Design the piston rod of a 10 mm stroke air cylinder. Positions are along the axis from the mounting face with the rod in; minus is forward.

- User's tooling and a jam nut: M10 x 1.25, 15 mm of thread, tip at -25. A 10 mm spanner holds the rod while they are tightened.
- Front cover: its nose is at -3. Rod seal and wiper touch the rod from -2.3, and a 12 mm bush from 2.5 to 8.5. They need 12 f7.
- Magnet holder: 8 mm bore with a 0.3 mm chamfer, seat at 20.6.
- Piston: 8 mm bore, countersunk at 90° to 10 mm at 37.2. An 8 x 1.5 O-ring in its front seals on the rod.
- Rear cover: at 39.3, not to be touched.

Thrust is 724 N either way at most; end stops put 2.5 kN through the joint with the piston. The joint is never undone.

C45 is strong enough for the thread and still soft enough to rivet. The blank is turned, the flats are milled, and the shank is ground and hard chromed to 12 f7. The spigot stays bare.

Holder and piston slide onto a 7.97 mm spigot against a shoulder at 20.6 mm. The spigot's end is then upset into the countersink, where a 10 mm head stands only 0.4 mm above its edge, well clear of the rear cover. At 2.5 kN the spigot carries 2500 / 49.9 = 50 MPa, and the shoulder bears on 53.7 mm² with 47 MPa.

In front, two flats 10 mm across and 3 mm long lie on a collar from -7 to -4, so a spanner reaches them 1 mm ahead of the cover with the rod fully in. The seal's lip is 11.3 mm across before the rod spreads it: on a collar of 11.6 mm it would be stretched over the flats' edges and might be cut. So the collar is 11 mm across, which leaves the flats 4.6 mm wide. The lip passes their deburred edges with 0.15 mm to spare all round, kept central by the bush, which is on the shank by then. Only the taper behind the collar spreads it, at 25° over 1 mm, and this ends at -3, 0.7 mm ahead of the wiper.

The part in CadQuery (millimetres):

```python
"""Rod."""

import cadquery as cq

STROKE = 10
EDGE = 0.3  # broken edges and lead-ins
REAR_STEP_AT = 39.3
INNER_FACE_AT = 8.5  # of the front cover
ROD_NOMINAL = 12
ROD_D = ROD_NOMINAL - 0.07  # f7 once it is chromed
TIP_AT = -25
STUD_D = 10  # M10 x 1.25
STUD_LENGTH = 15
STUD_CHAMFER = 1
NECK_D = 9.8
COLLAR_AT = -7
COLLAR_D = 11  # the rod seal's free lip, 11.3 across, clears the flats' edges
FLATS = 10  # for a 10 mm spanner
FLATS_LENGTH = 3
COLLAR_TAPER = 1  # leads the rod seal on, and ends ahead of the wiper
SPIGOT_HOLE = 8
SPIGOT_D = SPIGOT_HOLE - 0.03
RIVET_D = 10
RIVET_PROUD = 0.4
BUMPER_THICK = 2.1
RECESS_DEPTH = 1.3
RELIEF_LENGTH = 2
MAGNET_THICK = 4
MAGNET_PLAY = 0.15  # on the hub and along it, so that riveting can't crack it
BUMPER_PROUD = BUMPER_THICK - RECESS_DEPTH
HOLDER_AT = INNER_FACE_AT + STROKE + BUMPER_PROUD
HOLDER_LENGTH = RELIEF_LENGTH + MAGNET_THICK + MAGNET_PLAY
PISTON_AT = HOLDER_AT + HOLDER_LENGTH
PISTON_LENGTH = REAR_STEP_AT - BUMPER_PROUD - PISTON_AT
SHOULDER_AT = HOLDER_AT + RECESS_DEPTH
RIVET_AT = PISTON_AT + PISTON_LENGTH - RECESS_DEPTH
RIVET_SINK = (RIVET_D - SPIGOT_HOLE) / 2

thread_end, flats_end = TIP_AT + STUD_LENGTH, COLLAR_AT + FLATS_LENGTH

# (diameter, z) corners
corners = [
    (0, TIP_AT), (STUD_D - 2 * STUD_CHAMFER, TIP_AT), (STUD_D, TIP_AT + STUD_CHAMFER), (STUD_D, thread_end), (NECK_D, thread_end + EDGE),
    (NECK_D, COLLAR_AT), (COLLAR_D - 2 * EDGE, COLLAR_AT), (COLLAR_D, COLLAR_AT + EDGE), (COLLAR_D, flats_end),
    (ROD_D, flats_end + COLLAR_TAPER), (ROD_D, SHOULDER_AT), (SPIGOT_D, SHOULDER_AT),
    # The spigot's end, riveted into the piston's countersink
    (SPIGOT_D, RIVET_AT - RIVET_SINK), (RIVET_D, RIVET_AT),
    (RIVET_D - 2 * RIVET_PROUD, RIVET_AT + RIVET_PROUD), (0, RIVET_AT + RIVET_PROUD),
]

rod = (
    cq.Workplane("XZ")
    .polyline([(d / 2, z) for d, z in corners])
    .close()
    .revolve(360, (0, 0, 0), (0, 1, 0))
)

flats = (
    cq.Workplane("XY", origin=(0, 0, COLLAR_AT))
    .pushPoints([((FLATS + ROD_D) / 2, 0), (-(FLATS + ROD_D) / 2, 0)])
    .rect(ROD_D, ROD_D)
    .extrude(FLATS_LENGTH)
)

result = rod.cut(flats)
```
